This disc closes the stern of a model submersible's dry hull, and every rod, lead and hose leaves through it. Datum: centre of its dry face, z aft, places as (starboard, up).

- Hull cone around it: bore 120.5 from z -6 to -0.4, then 122.1 from 1.8 to 10. At z -6 it steps in to 117, and the disc bears on that shoulder. M3 screws come in radially at z 4.5, at 60, 120 and 270 degrees.
- Tail fairing: socket 118.4 from z 10 to 21.5, M3 screws at z 17, at 35, 145 and 270 degrees.
- Four M4 rack rods, 8 deep, at (±42, 26) and (±44, -20), pulling up to 340 N each in the upper pair and 110 N each in the lower, since the tank that loads them lies at height 15.
- Bonded fittings: two 8 mm glands at (±19, 11), two 10 mm sleeves at (±9, 40), an 8 mm nipple at (46, 3), an 8 mm sensor at (-14, -24), and a closed well, 18.9 outside and 15 inside, at (0, 15).

It sees 0.8 bar of fresh water. We build five a year.

Pressure puts 0.08 x 11,400 = 910 N on the disc. A 14 mm PVC plate then bends at about 1.27 x 0.08 x 60² / 14² = 1.9 MPa. Even three times that at the holes is low for PVC, and PVC bonds well to the fittings.

I turn it from bar so that seal and fits run true, then bore and tap it in a jig. A lip on the dry side carries the O-ring groove, 115.7 across and 4 wide, which leaves a 2.4 gap for a 3 mm ring. The cone's screws enter behind that ring, on the wet side.

The rod holes are blind, 11.5 deep, so 2.5 mm of plate keeps the water out. Fitting holes are 0.1 over size for the bond. The well sits in a counterbore 6 deep, and its shoulder carries the pressure. Aft, a rim 7 mm thick fills the tail's socket and takes its screws.

The model, in CadQuery:

```python
"""Bulkhead. It closes the stern cone and carries the rack; every lead and rod leaves the hull through it."""

import cadquery as cq

TAIL_X = 517
CONE_BORE = 110
BULKHEAD_X, BULKHEAD_D, BULKHEAD_T = 507, 122, 14
BULKHEAD_RIM_D, BULKHEAD_RIM_BORE, BULKHEAD_L = 118, 104, 21
BULKHEAD_LIP, BULKHEAD_LIP_D, BULKHEAD_STEP = 6, 120.4, 2  # the lip on its dry side carries its O-ring
BULKHEAD_GROOVE_D = 115.7
BULKHEAD_GROOVE = (-4.5, -0.5)
CONE_SCREW_X, CONE_SCREW_ANGLES = 511.5, (60, 120, 270)  # on the wet side of that O-ring
TAIL_SCREW_X, TAIL_SCREW_ANGLES = 524, (35, 145, 270)
WELL_D = 19
WELL_BORE = 15
WELL_SEAT = 6
NIPPLE_D = 8
LEAD_SLEEVES = ((-9, 40), (9, 40))
LEAD_SLEEVE_D = 10
DEPTH_AT, DEPTH_SENSOR = (-14, -24), (8, 11, 3)  # shank, flange, its height
GLUE = 0.1
BLIND = dict(cockpit=7.5, tail=9, rod=11.5, cap=7.5, spindle=15.5, pin=6.5)  # depth of the tapped holes; the tail's screw holes go right through the 7 mm rim
RODS = ((-42, 26), (42, 26), (-44, -20), (44, -20))
HOSE_AT = (46, 3)
TANK_Z = 15
PUSHROD_Y = 19
PUSHROD_Z = 11
GLAND_D = 8
GLANDS = [(s * PUSHROD_Y, PUSHROD_Z) for s in (1, -1)]


def half_section(points):
    """The sketch of a turned piece from its (diameter, z) corners."""
    return cq.Workplane("XZ").polyline([(d / 2, z) for d, z in points]).close()


def radial(d, angle, r, z, depth):
    """A drill into a round piece, from its outside towards the axis."""
    drill = cq.Workplane("YZ", origin=(r, 0, z)).circle(d / 2).extrude(-depth)
    return drill.rotate((0, 0, 0), (0, 0, 1), angle)


step, lip, (low, high) = TAIL_X - BULKHEAD_X, BULKHEAD_LIP_D, BULKHEAD_GROOVE
bulkhead = half_section([
    (0, 0), (CONE_BORE, 0), (CONE_BORE, -BULKHEAD_LIP), (lip - 0.6, -BULKHEAD_LIP), (lip, 0.3 - BULKHEAD_LIP), (lip, low), (BULKHEAD_GROOVE_D, low),
    (BULKHEAD_GROOVE_D, high), (lip, high), (lip, BULKHEAD_STEP - 0.8), (BULKHEAD_D, BULKHEAD_STEP), (BULKHEAD_D, step), (BULKHEAD_RIM_D, step),
    (BULKHEAD_RIM_D, BULKHEAD_L - 1), (BULKHEAD_RIM_D - 2, BULKHEAD_L), (BULKHEAD_RIM_BORE, BULKHEAD_L), (BULKHEAD_RIM_BORE, BULKHEAD_T), (0, BULKHEAD_T),
]).revolve(360, (0, 0, 0), (0, 1, 0))

bulkhead = (
    bulkhead.copyWorkplane(cq.Workplane("XY", origin=(0, 0, BULKHEAD_T)))
    .pushPoints([(0, TANK_Z)]).cboreHole(WELL_BORE, WELL_D, WELL_SEAT)
    .pushPoints(GLANDS).hole(GLAND_D + GLUE)
    .pushPoints(LEAD_SLEEVES).hole(LEAD_SLEEVE_D + GLUE)
    .pushPoints([HOSE_AT]).hole(NIPPLE_D + GLUE)
    .pushPoints([DEPTH_AT]).hole(DEPTH_SENSOR[0] + GLUE)
)
bulkhead = bulkhead.cut(cq.Workplane("XY").pushPoints(RODS).circle(4 / 2).extrude(BLIND["rod"]))
for a in CONE_SCREW_ANGLES:
    bulkhead = bulkhead.cut(radial(3, a, BULKHEAD_D / 2, CONE_SCREW_X - BULKHEAD_X, BLIND["tail"]))
for a in TAIL_SCREW_ANGLES:
    bulkhead = bulkhead.cut(radial(3, a, BULKHEAD_RIM_D / 2, TAIL_SCREW_X - BULKHEAD_X, BLIND["tail"]))

result = bulkhead
```
